Inside the hollow foot of a welding robot, two cable bundles must be held just before they rise through its turning axis. Above this point they twist up to 170° each way. We need 300 holders a year.

Take the turning axis as x = y = 0, with heights from the floor of the foot, in mm. The bundles run upright at x = ±18, y = 0. A bought twin clamp grips them, centred at height 70. It is 67 wide, 30 long and 37 high, with its bores at mid-height and one M8 screw in the middle, drawn to 3 kN.

The holder hangs on the inner face of a 4 mm steel connector plate at x = −96. A battery case on that plate reaches in to x = −58, between y = −58 and −2, up to height 102. Above it, at y = −32, a socket's nut begins at height 130.

A short, straight way from the plate to the clamp lies between the battery case at 102 and the nut at 130. A strip 20 mm high, from 107 to 127, fits there with 3 mm or more on each side.

I cut the piece from 4 mm S235 and bend it once. The short leg lies flat on the connector plate with two M4 screws. The long leg runs past the axis and drops to height 55 as a pad 67 mm wide, flush with the clamp's sides and lower end. Its face stands at y = −18.5, half the clamp's height, which puts both bores on y = 0.

The M8 thread is cut straight into the sheet. Four millimetres give about three turns, enough for a screw drawn to only 3 kN. Deburred edges and paint protect the cables and the steel.

The model, in CadQuery:

```python
"""Base bracket."""

import cadquery as cq

CLAMP_W = 30
CLAMP_ACROSS, CLAMP_HIGH, CLAMP_SCREW_D = 67, 37, 8  # DIN 3015-3, size 3D
CLEARANCE = 4.5  # M4, ISO 273 medium
REAR_X = -96
BASE_BRACKET_Y, BASE_BRACKET_Z, BRACKET_T = -CLAMP_HIGH / 2, 117, 4
BASE_BRACKET_W, REAR_END_Y = 20, -51
BASE_CLAMP_Z = 70
BASE_BRACKET_SCREWS = [(-45, BASE_BRACKET_Z), (-35, BASE_BRACKET_Z)]

y, z = BASE_BRACKET_Y, BASE_CLAMP_Z
half, low = CLAMP_ACROSS / 2, z - CLAMP_W / 2
inner_x, inner_y = REAR_X + BRACKET_T, y - BRACKET_T
bend = 2 * BRACKET_T  # outer radius; the inner one is BRACKET_T

# Bent sheet
strip = (
    cq.Workplane("XY", origin=(0, 0, BASE_BRACKET_Z - BASE_BRACKET_W / 2))
    .moveTo(half, y)
    .lineTo(REAR_X + bend, y)
    .tangentArcPoint((REAR_X, y - bend), relative=False)
    .lineTo(REAR_X, REAR_END_Y)
    .lineTo(inner_x, REAR_END_Y)
    .lineTo(inner_x, y - bend)
    .tangentArcPoint((REAR_X + bend, inner_y), relative=False)
    .lineTo(half, inner_y)
    .close()
    .extrude(BASE_BRACKET_W)
)

# Plate under the clamp
plate = (
    cq.Workplane("XZ", origin=(0, y, 0))
    .center(0, (low + BASE_BRACKET_Z) / 2)
    .rect(2 * half, BASE_BRACKET_Z - low)
    .extrude(BRACKET_T)
    .edges("|Y")
    .edges("<Z")
    .fillet(4)
)

# Clearance holes
screw_holes = (
    cq.Workplane("YZ", origin=(REAR_X, 0, 0))
    .pushPoints(BASE_BRACKET_SCREWS)
    .circle(CLEARANCE / 2)
    .extrude(BRACKET_T)
)

# The hole for the clamp's screw
clamp_thread = (
    cq.Workplane("XZ", origin=(0, y, z))
    .circle(CLAMP_SCREW_D / 2)
    .extrude(BRACKET_T)
)

result = strip.union(plate).cut(screw_holes).cut(clamp_thread)
```
